The nose of a robotic mower rolls on two swivelling casters, and this is their wheel. It turns on a fixed stainless axle of 6 mm diameter, 38 mm above the ground, between fork cheeks that stand nominally 32 mm apart: 31.93 mm at the axle's height, closing in upward by 0.9 degrees each. The fork leaves a free radius of 43 mm round the axle. In the worst case one wheel carries 54 N, at a ground speed of 0.46 m/s, while the fork swivels it sharply on the spot on grass or paving. Soil, clippings and water get in, and nobody will grease it. Make 80,000 a year.

Nobody greases this wheel, so it should run dry on its stainless axle. PP does that at 54 N and some 115 rpm, doesn't swell in water, and is cheap to mould.

The radius is 38 mm, as the axle's height demands, which leaves 5 mm to the fork for clippings to pass. The tread is 22 mm wide and falls away toward both edges, so the wheel pivots on its middle when the fork swivels and scrubs the grass less.

The hub is 31.4 mm long and leaves 0.26 mm to each cheek at the axle's height and 0.16 mm at its top edge, where the cheeks close in. That keeps the wheel upright without washers. A web of 3.6 mm and six ribs on each side join hub and rim without thick sections.

The mould parts on the middle plane. The bore is therefore tightest there, with 0.1 mm of play on the radius, and opens toward both ends. The load sits on that waist at first, so its wear needs a test.

The model, in CadQuery:

```python
"""Caster wheel, lying flat: the axle runs along z, and z = 0 is the wheel's middle plane."""

import cadquery as cq

CASTER_R = 38
CASTER_W = 22
FORK_GAP = 32
AXLE_D = 6

w, r, hub = CASTER_W / 2, AXLE_D / 2, FORK_GAP / 2 - 0.3
half = [
    (r + 0.1, 0),
    (r + 0.25, hub - 0.5),
    (r + 0.7, hub),
    (6.6, hub),
    (6.9, 1.8),
    (CASTER_R - 4, 1.8),
    (CASTER_R - 3.7, w),
    (CASTER_R - 1.8, w),
    (CASTER_R - 0.5, w - 4),
    (CASTER_R, 0),
]
wheel = (
    cq.Workplane("XZ")
    .polyline(half + [(x, -z) for x, z in half[-2:0:-1]])
    .close()
    .revolve(360, (0, 0, 0), (0, 1, 0))
)

# six drafted ribs on each side of the web, from the hub to the rim
rib_start, rib_end = 6, CASTER_R - 3
ribs = (
    cq.Workplane("XY", origin=(0, 0, 1))
    .polarArray((rib_start + rib_end) / 2, 0, 360, 6)
    .rect(rib_end - rib_start, 2.4)
    .extrude(w - 3, taper=0.6)
)
wheel = wheel.union(ribs).union(ribs.mirror("XY"))

result = wheel
```
